Each foot of a robot's track needs an upright web that carries two beam seats above a base plate.

Datum: middle of the base plate's top; x across the track, y along it, z up.

- Base plate: 940 mm in x, 130 mm in y. It is held by M16 cap screws at x = ±425, y = ±30, tightened from above with a key; their heads are 24 mm across.
- Beam seats: steel plates 130 mm wide in x, centred at x = ±335, undersides at z = 118.
- Side ribs 10 mm thick meet the web at x = ±262, on both faces.
- Load: up to 10.6 kN down on one seat, and 6.5 kN along the track at seat height.
- Needed: 300 a year, painted.

A single flat web does the job: S235 plate, 15 mm thick and 118 mm high, laser-cut and welded to its neighbours.

It is 930 mm long at the foot, which leaves 5 mm of base plate at each end for the weld. At the top it is 816 mm long, so it passes the outer edges of the seats, at 400 mm, by 8 mm. The ends slope between the two, as there is nothing to carry further out.

Under a seat, 10.6 kN on 130 x 15 mm is 5 MPa. The push along the track is the harder case: 6.5 kN × 118 mm on 930 x 15²/6 mm³ gives 22 MPa at the foot, even without the ribs. The screw heads stay 10 mm clear of the web. Both faces have their edges broken by 0.3 mm.

The model, in CadQuery:

```python
"""Gusset, drawn lying flat: x runs across the track, y is the height above the base plate, and z the thickness, from one face."""

import cadquery as cq

EDGE = 0.3  # break on cut edges that a hand meets, where the piece is too large to tumble

GUSSET_H = 118
GUSSET_T = 15
GUSSET = [(-465, 0), (465, 0), (408, GUSSET_H), (-408, GUSSET_H)]

result = (
    cq.Workplane("XY")
    .polyline(GUSSET)
    .close()
    .extrude(GUSSET_T)
    .faces("|Z")
    .edges()
    .chamfer(EDGE)
)
```
